This gear turns the drive of a toy quadcopter's motor through a right angle to the rotor shaft, at 4.8 to 1. Four go into each aircraft, so 1.2 million a year.

Heights in mm from the pinion's axis, which crosses the rotor shaft squarely:

- Pinion: polyamide, 10 teeth, module 0.3, 20° pressure angle, profile shift +0.3, tip diameter 3.72. It lies above the wheel and reaches from 9.1 to 4.8 from the shaft's axis.
- Shaft: steel, 1.5 diameter, knurled where the wheel sits. A collar of 2.4 has its underside at +2.5.
- Lower bush: top face at -4.35.
- The housing leaves a bore of 16.8.
- Torque on the shaft: 2.8 mN m in hover, 4.9 at full throttle. Speed up to 8,400 rpm.
- No lubrication, and low mass.

A dry mesh with a polyamide pinion suits acetal: the two slide well on each other and don't seize as like plastics can. Moulding forms all 48 teeth at once, and the mould opens along the shaft.

The pinion is a plain cylinder, so the matching tooth changes with the radius. I shape each tooth as the rack that fits the pinion at that radius, from 7.1 to 8.1 mm, with 0.12 mm of backlash. The face is only 1 mm wide, but full throttle puts just 4.9 / 7.6 = 0.64 N on the teeth.

Six spokes of 1.3 mm carry a thin rim of 16.4 mm diameter, which saves mass. The 3.3 mm hub is long, 6.55 mm. It stops against the collar, which sets the mesh height, and ends 0.3 mm above the bush. Its 1.46 mm bore presses on the knurl with 0.04 mm of interference, a stretch under 3 % at nominal size.

CAD program (build123d, mm):

```python
"""Crown wheel. Pressed home against the shaft's collar. The pinion's axis lies at z = 5.85, not at z = 0."""

import math
from build123d import *

MOTOR_Z = 5.85
MODULE, PINION_TEETH, CROWN_TEETH, SHIFT, BACKLASH = 0.3, 10, 48, 0.3, 0.12
CROWN_R, CROWN_LOW = (7.1, 8.1), 2.9
SHAFT_D = 1.5
SHAFT_COLLAR_H = 0.6
KNURL_PRESS = 0.04
BUSH_LONG = 2
BUSH_Z = (-0.5, 9)
END_FLOAT = (0.05, 0.1)


def tan(degrees):
    return math.tan(math.radians(degrees))


def post(x, y, z0, z1, d, draft=0.6):
    """A round boss or core pin that stands on z0 and is d across at its free end z1."""
    plane = Plane((x, y, z0), x_dir=(1, 0, 0), z_dir=(0, 0, z1 - z0))
    if not draft:
        return Solid.make_cylinder(d / 2, abs(z1 - z0), plane)
    return Solid.make_cone(d / 2 + abs(z1 - z0) * tan(draft), d / 2, abs(z1 - z0), plane)


PITCH_R, PRESSURE = MODULE * PINION_TEETH / 2, math.radians(20)
BASE_R, TIP_R, GAP_R = PITCH_R * math.cos(PRESSURE), PITCH_R + MODULE * (0.9 + SHIFT), PITCH_R - MODULE * (1.2 - SHIFT)


def half_tooth(r):
    """Half the angle of a pinion's involute tooth at that radius, in radians."""
    angle = math.acos(min(BASE_R / r, 1))
    return (math.pi / 2 + 2 * SHIFT * math.tan(PRESSURE)) / PINION_TEETH + math.tan(PRESSURE) - PRESSURE - math.tan(angle) + angle


CROWN_ROOT, CROWN_TIP = MOTOR_Z - TIP_R - 0.15, MOTOR_Z - GAP_R - 0.16


def crown_tooth():
    """At each radius the tooth is the rack that meshes with the pinion there."""
    sections = []
    for r in CROWN_R:
        rolling = r * PINION_TEETH / CROWN_TEETH
        slope = math.tan(math.acos(BASE_R / rolling))
        half = math.pi * r / CROWN_TEETH - rolling * half_tooth(rolling) - BACKLASH / 2
        foot, tip = (half + (MOTOR_Z - rolling - z) * slope for z in (CROWN_ROOT - 0.05, CROWN_TIP))
        sections.append(Wire.make_polygon([(r, -foot, CROWN_ROOT - 0.05), (r, foot, CROWN_ROOT - 0.05), (r, tip, CROWN_TIP), (r, -tip, CROWN_TIP)]))
    return Solid.make_loft(sections, ruled=True)


SHAFT_COLLAR_Z = BUSH_Z[1] - END_FLOAT[0] - SHAFT_COLLAR_H

low, high, bore = BUSH_Z[0] + BUSH_LONG + 0.3, SHAFT_COLLAR_Z, SHAFT_D - KNURL_PRESS
with BuildPart() as wheel:
    with BuildSketch(Plane.XY.offset(CROWN_LOW)):
        Circle(CROWN_R[1] + 0.1)
        Circle(CROWN_R[0] - 0.5, mode=Mode.SUBTRACT)
        with PolarLocations(CROWN_R[0] / 2, 6):
            Rectangle(CROWN_R[0], 1.3)
    extrude(amount=CROWN_ROOT - CROWN_LOW)
    add([post(0, 0, CROWN_LOW + 0.5, high, 3.3), post(0, 0, CROWN_LOW + 0.5, low, 3.3)])
    with PolarLocations(0, CROWN_TEETH, start_angle=180 / CROWN_TEETH):
        add(crown_tooth())
    add([post(0, 0, 0, 10, bore, 0), post(0, 0, high, high - 0.3, bore, 30)], mode=Mode.SUBTRACT)

result = wheel.part
```
